- Body of a brushless motor: it joins two end shields and holds the stator between them.
- Datum: front end z = 0.
- End shields: seats 120 mm apart; each has a 62 mm rim and enters by 4 mm with a register of 58.97 mm. The front one's screw bosses reach 6 mm in and are 57.84 mm across at z 5.
- Stator stack: 58.9 mm across, 60 long, glued in from the rear; its front must stop at z 22.
- Leads leave at the rear end through a grommet with a neck 18 mm wide and 11.5 high.
- Three M4 tie screws inside squeeze the shields together with about 4 kN each.
- Indoor air, handled by customers.
- 6,000 a year.

Both registers and the stator must lie on one axis, and the outside only has to match the shields. Drawn S235 tube of 62 × 2 mm gives the outside as bought. Sawing, boring and milling the lead notch do the rest, without a die.

The bore is opened from 58 to 59 mm from both ends: 7 mm deep in front, and from the rear down to z 22. The 58 mm land left between forms the shoulder that stops the stack, so no spacer is needed. The stack has 0.1 mm in diameter for glue.

The front bore goes 1 mm deeper than the front shield's screw bosses reach. If it were only 5 mm deep, they would stand 1 mm inside the land with only 0.08 mm to spare all round, and the land stays as the tube was drawn, which can be 0.2 mm under size in diameter. The shield might then not seat. At 7 mm the land is still 15 mm long.

The wall is then 1.5 mm. At the notched end about 258 mm² remain, so 12 kN gives 47 MPa, well within the steel.

The lead notch is open to the rear end, 18 mm wide with 3.5 mm corners. The grommet therefore slides in with its leads already threaded. Zinc plating after all cutting keeps rust off.

CAD program (OpenSCAD, mm):

```openscad
// Motor tube.

$fn = 192;

MOTOR_D = 62;
MOTOR_L = 128;
RIM_H = 4;
TUBE_L = MOTOR_L - 2 * RIM_H;
TUBE_ID = 58;
TUBE_BORE = 59;
FRONT_BORE_L = 7;  // the front shield's screw bosses reach 6 in
// the leads' notch in the tube
NOTCH_W = 18;
NOTCH_H = 11.5;
NOTCH_R = 3.5;
STACK_Z = 26;

r = MOTOR_D / 2;
bore = TUBE_BORE / 2;
shoulder = STACK_Z - RIM_H;
edge = 0.3;

module rounded_rectangle(width, height, radius) {
    offset(r = radius)
        square([width - 2 * radius, height - 2 * radius], center = true);
}

difference() {
    rotate_extrude()
        polygon([
            [bore + edge, 0], [r - edge, 0], [r, edge],
            [r, TUBE_L - edge], [r - edge, TUBE_L], [bore + edge, TUBE_L], [bore, TUBE_L - edge],
            [bore, shoulder], [TUBE_ID / 2, shoulder],
            [TUBE_ID / 2, FRONT_BORE_L], [bore, FRONT_BORE_L], [bore, edge]
        ]);

    // notch for the leads
    translate([0, MOTOR_D, TUBE_L])
        rotate([90, 0, 0])
            linear_extrude(height = MOTOR_D)
                rounded_rectangle(NOTCH_W, 2 * NOTCH_H, NOTCH_R);
}
```
